- Squeezes a slit steel hub onto a plain 24 mm motor shaft, so that torque passes without play.
- The hub is 27.97 mm across where it is gripped, with a 2 mm wall and a slit right across.
- Datum: the shoulder at the start of this seat. A snap ring stands 18.2 mm behind it.
- Torque: 9.55 N·m, with peaks of 28.65. At least double the peak is wanted before it slips.
- It turns at 3,000 rpm in a bore of 74 mm, so it must be balanced.
- The only way in for a tool is a hole 18 mm across, square to the axis and 9 mm behind the datum, whose centre line passes 19 mm to one side of the axis.
- It must open again for a change of motor.
- 2,000 a year.

One tangential screw can be reached through the side hole, so the collar is a ring with a single 2 mm slit and an M8 × 25 across it. The screw lies 21 mm from the axis, within the tool hole's width. At the corner of its seat, 2.6 mm of wall is left to the 28 mm bore.

At 25 N·m the screw pulls 25/(0.2 × 0.008) = 15.6 kN. All round the shaft that grips with 2π × 15.6 kN × 0.1 × 12 mm ≈ 118 N·m, less what bending takes. Half of it would still be enough.

The ring is 62 across and 18 wide, turned from C45. The screw's seat is milled open to the rim, 14 wide, and the far side is tapped with 14 mm of thread in use. The head's corner swings at a radius of about 32, inside the 37 of the bore.

Slit and seat leave the screw side light. Four 7 mm holes on the far side, centred on 200° from the slit, restore the balance.

The model, in CadQuery:

```python
"""Clamp collar."""

from math import cos, radians, sin
import cadquery as cq

HUB_CLAMP_D = 28
CLAMP_D = 62
CLAMP_W = 18
CLAMP_SLIT = 2
CLAMP_SCREW = 8
CLAMP_OFFSET, CLAMP_SEAT, CLAMP_COUNTERBORE, CLAMP_CLEARANCE = 21, 9, 14, 8.5
RELIEF_D, RELIEF_CIRCLE, RELIEF_ANGLES = 7, 45, range(152, 249, 32)  # they balance the slit and the screw's seat


def polar(r, angle):
    return r * cos(radians(angle)), r * sin(radians(angle))


def circle_of(d, angles):
    return [polar(d / 2, a) for a in angles]


def from_top(x, y, z):
    return cq.Workplane("XZ", origin=(x, y, z))


ring = (
    cq.Workplane("XY")
    .circle(CLAMP_D / 2)
    .circle(HUB_CLAMP_D / 2)
    .extrude(CLAMP_W)
    .faces("<Z or >Z")
    .edges()
    .chamfer(0.5)
)
slit = cq.Workplane("XY").box(CLAMP_D, CLAMP_SLIT, CLAMP_W, centered=(False, True, False))
reliefs = (
    cq.Workplane("XY")
    .pushPoints(circle_of(RELIEF_CIRCLE, RELIEF_ANGLES))
    .circle(RELIEF_D / 2)
    .extrude(CLAMP_W)
)
seat = (
    from_top(CLAMP_OFFSET + CLAMP_D / 2, CLAMP_SEAT, CLAMP_W / 2)
    .slot2D(CLAMP_D + CLAMP_COUNTERBORE, CLAMP_COUNTERBORE)
    .extrude(-CLAMP_D)
)

result = ring.cut(slit).cut(reliefs).cut(seat)
for d, start, length in ((CLAMP_CLEARANCE, CLAMP_SEAT, CLAMP_SEAT), (CLAMP_SCREW, 0, CLAMP_D)):
    result = result.cut(from_top(CLAMP_OFFSET, start, CLAMP_W / 2).circle(d / 2).extrude(length))
```
